What the part does: it joins two ball cups into a link that holds a wheel's direction on a 6.7 kg robot.

- Ball centres: 84.3 mm apart.
- Each cup has an M3 hole along the link. It opens 15 mm from the ball's centre and is 8.6 mm deep.
- The length must be adjustable a little at assembly, to set the wheels straight.
- Worst load: 500 N of end thrust, when both wheels meet a kerb. Otherwise light push and pull.
- Stones, mud and water reach it.
- 120 a year.

End thrust makes this a column, so I check buckling first. A plain 3 mm steel rod, pinned at balls 84.3 mm apart, buckles at π² × 193,000 × 3.98 / 84.3² = 1,070 N. That is twice the 500 N asked, so a thicker middle would only add turning.

The M3 threads have a stress area of 5 mm², which gives 100 MPa at that load.

So the part is 3 mm rod cut to 70.3 mm, chamfered, and threaded at both ends. Each end enters its cup by 8 mm, which leaves 0.6 mm before the bottom. The thread runs 9.5 mm, so a cup can also be screwed on further by that 0.6 mm. Turning a cup on its rod sets the length.

Free-cutting 303 stainless threads well and needs no coating in the wet.

CAD program (OpenSCAD, mm):

```openscad
// Toe rod.

$fn = 96;

TYRE_R = 75;
AXLE_Z = TYRE_R;
LEAD_IN = 0.4;
KINGPIN = [108, 0, AXLE_Z];
STUD_RISE = 6;
CUP_REACH = 15;
ROD_D = 3;
ROD_IN = 8;
KNUCKLE_ARM = 6;
TOE_OUT = KINGPIN + [-2, 17.5, KNUCKLE_ARM / 2 + STUD_RISE];
CRANK_X = 26;
CRANK_Y = 60;
CRANK_Z = 91;
CRANK_T = 6;
CRANK_ARM = 24;
TOE_IN = [CRANK_X, CRANK_Y - CRANK_ARM, CRANK_Z + CRANK_T + STUD_RISE];
TOE_ROD_L = norm(TOE_OUT - TOE_IN) - 2 * (CUP_REACH - ROD_IN);

// A body of revolution through [radius, height] points.
module turned(points) {
    rotate_extrude() polygon(points);
}

module bar(d, start, end, edge = LEAD_IN) {
    turned([
        [0, start],
        [d / 2 - edge, start],
        [d / 2, start + edge],
        [d / 2, end - edge],
        [d / 2 - edge, end],
        [0, end]
    ]);
}

bar(ROD_D, 0, TOE_ROD_L);
```
